This piece ties the front of a toy robot's motor case to its side rail and carries the front axle. There is one on each side, the same piece for both.

Measure from the lowest pin hole in the case's end. Case pins enter at heights 0 and 16 mm on the left, and at 8 and 24 mm on the right. A rail pin enters at 32 mm. At height 0, the axle passes 8 mm forward and a pin for the bumper's brace enters 16 mm forward. Everything runs across the robot.

The pins need 4.8 mm holes with a 6.2 x 0.8 mm recess at each face. They grip by only 0.09 mm, so the holes are to be held to 0.03 mm. The axle is 4.6 mm across and turns at 144 rpm. Between case and rail there is 8.2 mm. The overhung track loads the axle hole with 5 N. A child fits it without tools. Yearly need: 100,000.

The points lie on two lines at right angles, all on an 8 mm grid. An L with five holes up and two more forward reaches every one. Filling all the grid places gives both the left and the right pin pattern, so one mould serves both sides.

All holes are parallel, so the mould is two plain halves. ABS holds the pitch and is stiff enough: 5 N at 8 mm is 40 N mm, which gives under 1 MPa in the section through a hole.

The legs are 7.4 mm wide and 7.8 mm thick, which leaves 0.4 mm between case and rail. The axle runs in an ordinary 4.8 mm pin hole with 0.2 mm of clearance. The holes are parallel in the middle, where pins grip, and drafted beyond. Holding that middle to 0.03 mm is finer than ordinary moulding, so the mould's core pins are to be corrected after trial shots. Pockets 1.2 mm deep core out the thick spots between them.

The model, in build123d:

```python
"""Angle 3x5, from the rail pin's hole: X runs down, Y forward and Z across the robot. The brief's zero, the lowest case pin hole, lies at X = 32."""

from functools import cache
from math import atan2, cos, degrees, radians, sin, tan
from build123d import *

PITCH = 8
GAP = 0.1                       # each piece stops this short of its grid cell
THICK = PITCH - 2 * GAP         # a beam along its holes
LONG = THICK + PITCH            # a pin's end that passes two beams
WIDE = 7.4                      # a beam across its holes
HALF, ROUND = THICK / 2, WIDE / 2
HOLE = 4.8
RECESS_D, RECESS, SEAT = 6.2, 0.8, 1.45
PIN_D, RIDGE_D = 4.7, 4.89      # a pin's shank is clear of the hole, and a ridge on each side is tight in it
PIN_BORE, PIN_SLOT, PIN_WINDOW = 3.0, 1.5, 2.2      # the slot makes two legs, and widens to a window that thins them
SLOT_L, WINDOW_L = 6.8, 5.6     # each leg springs 0.33 with 4 N, at 1.6% strain
BARB_D, BARB_W, RIDGE_W, COLLAR_D = 5.4, 2.0, 2.4, 6.0
BARB_BACK = 45                  # the slope behind a barb: a pin goes in and lets go with about 12 N
AXLE_D, ARM, GRIP = 4.6, 1.8, 0.05      # the axle runs in a round hole; in the waist of a cross hole two of its arms are this tight, and two this clear
WAIST_RAMP, WAIST_EASE = 1, 0.08        # the waist is short, so that a hand can push an axle through
STUB = 6.8                      # length of a moulded-on axle end
DRAFT, FINE_DRAFT = 1, 0.6      # beams and holes taper from the parting
SLOPE = tan(radians(DRAFT))
MARK = 0.2                      # depth of dimples
DIMPLE_D, DIMPLE_BACK = 3, 5.2  # in the sides of a cross block, this far from its crossing hole
LEAN = degrees(atan2(3, 4))     # the 3-4-5 slope of the bent beams
CARRIER_BEND = 75               # the angle between the legs' directions in "Axle angle 2x5"


def polar(r, angle, centre=(0, 0)):
    return centre[0] + r * cos(radians(angle)), centre[1] + r * sin(radians(angle))


def outline(points):
    with BuildSketch() as sketch:
        Polygon(*points, align=None)
    face = sketch.sketch.face()
    return face if face.normal_at().Z > 0 else -face


def turned(points):
    """A solid of revolution about Z through (radius, height)."""
    with BuildPart() as part:
        revolve(Plane.XZ * outline(points), Axis.Z)
    return part.part


def both_ends(points):
    return [*points, *[(r, -z) for r, z in reversed(points) if z]]


def peg(d, start, end, at=(0, 0)):
    """A round boss or core pin that narrows from start to end."""
    return Pos(*at) * turned([(0, start), (d / 2, start), (d / 2 - SLOPE * abs(end - start), end), (0, end)])


def plain_bore(d, start, end, at=(0, 0)):
    """A small seat without draft."""
    return Pos(*at) * turned([(0, start), (d / 2, start), (d / 2, end), (0, end)])


def block_between(x0, x1, y0, y1, z0, z1):
    return Solid.make_box(x1 - x0, y1 - y0, z1 - z0, Plane((x0, y0, z0)))


@cache
def cross(arm=ARM, across=HOLE):
    a, b = arm / 2, across / 2
    return outline([(b, a), (a, a), (a, b), (-a, b), (-a, a), (-b, a), (-b, -a), (-a, -a), (-a, -b), (a, -b), (a, -a), (b, -a)])


@cache
def axle_section(more=0.0):
    """The arms along X grip. Those along Y only guide and drive, and leave the hub room to spring oval, so that a child can push it on and pull it off."""
    with BuildSketch() as sketch:
        Rectangle(PITCH, ARM + GRIP + more)
        Rectangle(ARM - GRIP + more, PITCH)
        Circle((AXLE_D + more) / 2, mode=Mode.INTERSECT)
    return sketch.sketch


@cache
def pin_hole(length=THICK):
    """Parallel in its middle, where the pin grips, and drafted beyond."""
    land, end = length / 2 - RECESS, length / 2 + GAP
    seat = min(SEAT, land / 2)
    return turned(both_ends([(0, end), (RECESS_D / 2 + 0.02, end), (RECESS_D / 2, land), (HOLE / 2 + SLOPE * (land - seat), land), (HOLE / 2, seat)]))


@cache
def cross_core(length, waist=0.0):
    """A cross hole from its waist at z = 0. The waist grips, a ramp leads into it, and the rest guides."""
    draft = 2 * tan(radians(FINE_DRAFT))
    rows = [(z, ease, draft * (z - waist)) for z, ease in ((waist, 0), (waist + WAIST_RAMP, WAIST_EASE), (length, WAIST_EASE))]
    with BuildPart() as part:
        if waist:
            extrude(cross(), waist)
        loft([Pos(0, 0, z) * cross(ARM + ease + more, HOLE + more) for z, ease, more in rows], ruled=True)
    return part.part


@cache
def axle_hole(length=THICK, recess=False, waist=0.0):
    with BuildPart() as part:
        add([turn * cross_core(length / 2 + GAP, waist / 2) for turn in (Rot(0, 0, 0), OVER)])
        for end in (1, -1) if recess else ():
            add(peg(RECESS_D + 0.02, end * (length / 2 + GAP), end * (length / 2 - RECESS)))
    return part.part


@cache
def axle_end(length=STUB):
    """An axle from z = 0, with a lead-in at its tip."""
    with BuildPart() as part:
        extrude(axle_section(), length)
        add(turned([(0, 0), (ROUND, 0), (ROUND, length - 2), (ROUND - 2, length), (0, length)]), mode=Mode.INTERSECT)
    return part.part


def pin_bore(length=THICK):
    return turned([(0, 0), (PIN_BORE / 2 - 0.01 * length, 0), (PIN_BORE / 2, length), (0, length)])


@cache
def pin_end(length=THICK):
    """One end of a pin from the middle of its collar. Its tip is two legs, whose barbs have a ramp each way; for each hole there is a ridge, and a window that lets it give."""
    r, barb, tight = PIN_D / 2, BARB_D / 2, RIDGE_D / 2
    foot, holes = length - 0.83, range(PITCH // 2, int(length), PITCH)
    crest = [(r - 0.1, foot), (barb, foot + (barb - r + 0.1) / tan(radians(BARB_BACK))), (r - 0.05, length), (r - 0.1, length)]
    ridges = [[(r - 0.1, z - 1.2), (tight, z - 0.6), (tight, z + 1.2), (r - 0.1, z + 1.8)] for z in holes]
    with BuildPart() as part:
        add(turned([(0, 0), (COLLAR_D / 2, 0), (COLLAR_D / 2, RECESS), (r, RECESS), (r, length - 0.2), (r - 0.1, length), (0, length)]))
        for profile, wide in [(crest, BARB_W), *[(ridge, RIDGE_W) for ridge in ridges]]:
            add(turned(profile) & block_between(-wide / 2, wide / 2, -ROUND, ROUND, 0, length))
        add(pin_bore(length), mode=Mode.SUBTRACT)
        with BuildSketch(Plane.YZ):
            with Locations((0, length)):
                SlotOverall(2 * SLOT_L - PIN_WINDOW, PIN_SLOT, rotation=90)
            with Locations(*[(0, z - holes[-1] + length - SLOT_L + WINDOW_L / 2) for z in holes]):
                SlotOverall(WINDOW_L, PIN_WINDOW, rotation=90)
        extrude(amount=ROUND, both=True, mode=Mode.SUBTRACT)
    return part.part


ALONG_Y = Plane(origin=(0, 0, 0), x_dir=(1, 0, 0), z_dir=(0, 1, 0)).location
OVER = Rot(180, 0, 0)


def beam_holes(long, short=1, bend=90):
    """Hole centres: the long leg runs along X, and the short one starts from its last hole."""
    return [*[(n * PITCH, 0) for n in range(long)], *[polar(n * PITCH, bend, ((long - 1) * PITCH, 0)) for n in range(1, short)]]


def make_beam(long, short=1, bend=90, crosses=()):
    holes = beam_holes(long, short, bend)
    with BuildPart() as beam:
        with BuildSketch() as plan:
            with Locations(((long - 1) * PITCH / 2, 0)):
                SlotCenterToCenter((long - 1) * PITCH, WIDE)
            if short > 1:
                with Locations(polar((short - 1) * PITCH / 2, bend, holes[long - 1])):
                    SlotCenterToCenter((short - 1) * PITCH, WIDE, rotation=bend)
        extrude(amount=HALF, both=True, taper=DRAFT)
        add([Pos(*at) * (axle_hole(recess=True) if n in crosses else pin_hole()) for n, at in enumerate(holes)], mode=Mode.SUBTRACT)
        webs = [Pos((a[0] + b[0]) / 2, (a[1] + b[1]) / 2) * Rot(0, 0, degrees(atan2(b[1] - a[1], b[0] - a[0]))) for a, b in zip(holes, holes[1:])]
        add([web * turn * core_pocket() for web in webs for turn in (Rot(0, 0, 0), Rot(0, 0, 180), OVER, Rot(0, 180, 0))], mode=Mode.SUBTRACT)
    return beam.part


@cache
def core_pocket():
    """The small three-cornered pocket between two holes of a beam."""
    with BuildPart() as part:
        extrude(Pos(0, 0, HALF - 1.2) * outline([(0, 0.9), (1.05, 2.6), (-1.05, 2.6)]), 1.3, taper=-DRAFT)
    return part.part


def make_block(pattern, pockets=False):
    """A cross block. o, +: pin and axle holes along Z; O, X: the same along Y, at an end. pockets: its sides are cored out round the Z holes."""
    last = (len(pattern) - 1) * PITCH
    crossing = [kind in "OX" for kind in (pattern[0], pattern[-1])]
    with BuildPart() as block:
        with BuildSketch():
            with Locations((last / 2, 0)):
                SlotCenterToCenter(last, THICK)
            for end, across in zip((0, last), crossing):
                if across:
                    with Locations((end, 0)):
                        Rectangle(PITCH + 1, THICK)
        extrude(amount=HALF, both=True, taper=DRAFT)
        for end, way, across in zip((0, last), (-1, 1), crossing):
            if across:
                with BuildSketch(Plane.XZ):
                    with Locations((end + way * PITCH / 2, 0)):
                        Rectangle(PITCH, 2 * PITCH)
                    with Locations((end, 0)):
                        Circle(HALF - 0.05, mode=Mode.SUBTRACT)
                extrude(amount=PITCH, both=True, mode=Mode.SUBTRACT)
        for n, kind in enumerate(pattern):
            hole = pin_hole() if kind in "oO" else axle_hole(recess=True)
            add(Pos(n * PITCH, 0) * (ALONG_Y * hole if kind in "OX" else hole), mode=Mode.SUBTRACT)
            if pockets and kind in "o+":
                add([Pos(n * PITCH, 0) * turn * side_pocket(n > 0) for turn in (Rot(0, 0, 0), OVER)], mode=Mode.SUBTRACT)
        if pattern[-1] == "X":                                          # cored out between its holes and round its crossing end, with a dimple in each side
            add([Pos(PITCH / 2, 0) * turn * core_pocket() for turn in (Rot(0, 0, 0), Rot(0, 0, 180), OVER, Rot(0, 180, 0))], mode=Mode.SUBTRACT)
            add(Pos(last, 0) * end_notch(), mode=Mode.SUBTRACT)
            add([Pos(last - DIMPLE_BACK, 0) * turn * ALONG_Y * plain_bore(DIMPLE_D, HALF - MARK, PITCH) for turn in (Rot(0, 0, 0), OVER)], mode=Mode.SUBTRACT)
    return block.part


def end_notch():
    with BuildPart() as notch:
        with BuildSketch(Plane.XZ):
            Rectangle(PITCH, 2 * PITCH)
            with Locations((-PITCH / 2, 0)):
                Rectangle(PITCH, 4.4, mode=Mode.SUBTRACT)
            Circle(3.4, mode=Mode.SUBTRACT)
        extrude(amount=2.1, both=True)
    return notch.part


@cache
def side_pocket(between):
    with BuildPart() as part:
        add(block_between(-4 if between else -2, 4, 1.2, PITCH, -2.5, 2.5))
        Cylinder(3.4, PITCH, mode=Mode.SUBTRACT)
        Box(1, THICK - 2 * GAP, PITCH, mode=Mode.SUBTRACT)              # leaves a rib
    return part.part


def make_pin(long=THICK):
    with BuildPart() as pin:
        add(pin_end(long))
        add(OVER * pin_end())
    return pin.part


def make_axle(holes):
    with BuildPart() as axle:
        add([turn * axle_end(holes * PITCH / 2 - GAP) for turn in (Rot(0, 0, 0), OVER)])
    return axle.part


BEAMS = {"Beam 2": ((2,), "dark"), "Beam 3": ((3,), "white dark"), "Beam 4": ((4,), "black"), "Beam 6": ((6,), "dark"), "Beam 7": ((7,), "white dark"), "Beam 9": ((9,), "white blue"),
         "Beam 11": ((11,), "white dark"), "Beam 15": ((15,), "white"), "Axle beam 2": ((2, 1, 90, (0, 1)), "blue"), "Axle beam 3": ((3, 1, 90, (0, 1, 2)), "white"),
         "Angle 2x3": ((3, 2), "dark"), "Axle angle 2x7": ((7, 2, 90, (7,)), "white"), "Angle 2x4": ((4, 2), "white"), "Angle 2x5": ((5, 2), "dark"), "Angle 3x5": ((5, 3), "dark"),
         "Angle 2x7": ((7, 2), "white"), "Axle angle 2x5": ((5, 2, CARRIER_BEND, (3, 5)), "dark"), "Angle 5x6": ((6, 5), "dark"),
         "Axle beam 11": ((11, 1, 90, (10,)), "white"), "Bent beam": ((3, 3, 90 - LEAN, (0,)), "white")}
BLOCKS = {"Short block": (("+O", True), "white"), "Nose block": (("+Oo",), "navy"), "Axle block": (("+oX",), "white blue"), "Centre block": (("OoO", True), "white dark")}
AXLES = {"Axle 1.5": (1.5, "black"), "Axle 2": (2, "white"), "Axle 3": (3, "grey"), "Axle 5": (5, "grey"), "Axle 6": (6, "black"), "Axle 9": (9, "grey")}
PINS = {"Pin": (THICK, "black blue grey"), "Long pin": (LONG, "blue black")}


@cache
def shape_of(name):
    """The beam, block, axle or pin of that name."""
    if name in BEAMS:
        return make_beam(*BEAMS[name][0])
    if name in BLOCKS:
        return make_block(*BLOCKS[name][0])
    return make_axle(AXLES[name][0]) if name in AXLES else make_pin(PINS[name][0])


result = shape_of('Angle 3x5')
```
